When a drone's tailplane is slid on sideways, its foam elevator must pick up its drive by itself, without tools and with less than half a degree of play. Design the piece on the elevator's root that does this; two per aircraft, 800 a year. The fixed side offers a 5 mm shaft on the hinge line, with a flat 1.7 from its axis, standing out 7.8 mm from a driving arm's face. From that face also stands a peg, 15 behind the hinge line and 6.3 long in all, which tapers from 3.16 to 3 mm over 4.5 and ends in a cone. Between the face and the elevator's foam there are 10 mm. The elevator's section here is about 10.5 thick at the hinge line and runs 48 back to a 3.2 mm edge. The fixed parts ahead of it end 6.2 before the hinge line. It turns 20° each way, with up to 0.25 N m.

I split the two jobs: the shaft only centres, and the peg drives. A round 5.05 bore then accepts the shaft at any angle, and the flat does not have to be found.

The peg carries 0.25 N m / 15 mm = 17 N, far too much for bare foam, so the part is moulded in PA6-GF30. Its slot is 2.98 mm wide at the floor and opens with the draft to 3.12 under the funnel, where the tapered peg is 3.08. The 0.04 mm between them is under 0.2° of play. But the peg's push is answered at the hinge line, where the bore adds its own play. A 5.1 bore would add 0.1 mm: together 0.14 mm / 15 mm = 0.53°, just over the half degree allowed. So the bore is 5.05, which makes it 0.09 mm, or 0.34°. A funnel at the mouth, 5.6 mm wide, catches a peg that is a little off. The bore has a cone for the same reason.

Outside, the cuff continues the elevator's section as a cup 9.5 mm deep, leaving 0.5 to the driving arm. Round the hinge line it is a 10.8 hub, so it can turn beside its fixed neighbours.

Two 3 mm pegs, 8 long and 9 apart, go into the foam with glue and set the cuff's place. Alone they would press on the foam with 0.25 N m / 9 mm = 28 N each, so the cuff's whole back is glued to it as well: its 300 mm² or so carry the torque across with less than 0.15 MPa of shear.

The model, in FreeCAD:

```python
"""Elevator cuff. x runs forward, with the hinge line at x = -853, y = 0.
z = 0 is the face on the elevator's foam; z points to the driving arm (the dog), whose face lies at z = 10."""

import math
import FreeCAD as App
import Part
from FreeCAD import Vector

EDGE = 3.2  # thinnest trailing edge that the beads fill
DRAFT = 1  # degrees, on moulded nylon
SKIN = 2
RIM = 1.5
PLAY = 0.1  # of glued seats and sliding fits
TAIL_FOIL = [(1, 0), (0.85, 0.31), (0.7, 0.58), (0.5, 0.86), (0.3, 1), (0.2, 0.98), (0.1, 0.85), (0.04, 0.63), (0.01, 0.36)]
TAIL_LE = -717
TAIL_TE = -901
TAIL_THICK = 16
TAIL_ROOT_X = 53
TAILPLANE_X = 63
ELEVATOR_Y = -853
CUFF_PEGS = (-862, -871)
CUFF_R, PEG_LONG = 5.4, 8
DOG_Y = ELEVATOR_Y - 15
DOG_D = 3
HINGE_D = 3
SHAFT_D = 5
SHAFT_FLAT = 1.7


def lean(height):
    return abs(height) * math.tan(math.radians(DRAFT))


def boss(d, x, y, z0, z1):
    """A round boss or core pin that is d across at z1, and thicker at its root."""
    return Part.makeCone(d / 2 + lean(z1 - z0), d / 2, abs(z1 - z0), Vector(x, y, z0), Vector(0, 0, z1 - z0))


def rectangle(x0, x1, y0, y1, z):
    return Part.makePolygon([Vector(x0, y0, z), Vector(x1, y0, z), Vector(x1, y1, z), Vector(x0, y1, z), Vector(x0, y0, z)])


def rib(x0, x1, y0, y1, z0, z1):
    """A rib that has these sizes at z1, and is thicker at its root."""
    more = 0.7 * lean(z1 - z0)
    ends = [rectangle(x0 - more, x1 + more, y0 - more, y1 + more, z0), rectangle(x0, x1, y0, y1, z1)]
    return Part.makeLoft(ends, True, True)


def foil_curve(points, table):
    """A spline through a section's points; sections of one table share their parameters."""
    parameters = [0.0]
    for a, b in zip(table, table[1:]):
        parameters.append(parameters[-1] + math.hypot(b[0] - a[0], 0.15 * (b[1] - a[1])))
    curve = Part.BSplineCurve()
    curve.interpolate(Points=points, Parameters=parameters)
    return curve.toShape()


def inward(points, inset):
    """An anticlockwise outline's points, moved in."""
    out = []
    for k, p in enumerate(points):
        way = Vector(0, 0, 0)
        if k > 0:
            way = way + (p - points[k - 1]).normalize()
        if k + 1 < len(points):
            way = way + (points[k + 1] - p).normalize()
        out.append(p + Vector(-way.y, way.x, 0).normalize() * inset)
    return out


def tail_foil(le=TAIL_LE, te=TAIL_TE, thick=TAIL_THICK, inset=0, short=0):
    """A symmetric section on the XY plane, about y = 0, its nose toward +x."""
    top = [Vector(le + (te - le) * s, (thick * h + EDGE * s) / 2, 0) for s, h in TAIL_FOIL]
    top[0] = top[0] + (top[1] - top[0]) * (short / (top[1].x - top[0].x))
    points = inward([*(Vector(p.x, -p.y, 0) for p in top), Vector(le, 0, 0), *top[::-1]], inset)
    table = [*((s, -h / 2) for s, h in TAIL_FOIL), (0, 0), *((s, h / 2) for s, h in TAIL_FOIL[::-1])]
    return Part.Wire([foil_curve(points, table), Part.LineSegment(points[-1], points[0]).toShape()])


def drafted(outline, z0, z1, inset0, inset1, short=0):
    """A wall's face from z0 to z1, between two insets of one aerofoil."""
    ends = [outline(inset=i, short=short + i).translated(Vector(0, 0, z)) for z, i in ((z0, inset0), (z1, inset1))]
    return Part.makeLoft(ends, True, True)


def elevator_cup(high, *webs):
    """The tail's section behind the hinge line as a cup, with a hub on that line."""
    cup = drafted(tail_foil, 0, high, lean(high), 0)
    cup = cup.cut(Part.makeBox(3 - ELEVATOR_Y, 40, high + 2, Vector(ELEVATOR_Y - 3, -20, -1)))
    cup = cup.fuse(boss(2 * CUFF_R - 2 * lean(high), ELEVATOR_Y, 0, high, 0)).removeSplitter()
    room = drafted(tail_foil, SKIN, high + 1, RIM + lean(high), RIM, short=8)
    for web in (rib(ELEVATOR_Y - CUFF_R + 0.3, 0, -20, 20, 1, high + 2), *webs):
        room = room.cut(web)
    return cup.cut(room)


high, half = TAILPLANE_X - TAIL_ROOT_X - 0.5, DOG_D / 2 - 0.01
funnel = [rectangle(DOG_Y - long / 2, DOG_Y + long / 2, -wide / 2, wide / 2, z) for long, wide, z in ((3.6, 2.6, high - 1.8), (5, 5.6, high))]

cuff = elevator_cup(high, rib(DOG_Y - 3.7, DOG_Y + 3.7, -20, 20, 1, high + 2))
cuff = cuff.cut(Part.makeCylinder((SHAFT_D + PLAY / 2) / 2, high + 1 - SKIN, Vector(ELEVATOR_Y, 0, SKIN)))  # closer than other sliding fits: its play adds to the peg's
cuff = cuff.cut(Part.makeCone(SHAFT_FLAT - 0.2, SHAFT_D / 2 + 0.8, 1.8, Vector(ELEVATOR_Y, 0, high - 1.8)))  # lead-in
# the dog's peg seats in this slot
cuff = cuff.cut(rib(DOG_Y - 2, DOG_Y + 2, -half, half, high, SKIN))
cuff = cuff.cut(Part.makeLoft(funnel, True, True))
cuff = cuff.multiFuse([boss(HINGE_D - 2 * lean(PEG_LONG), x, 0, 0, -PEG_LONG) for x in CUFF_PEGS])

result = cuff.removeSplitter()
Part.show(result)
```
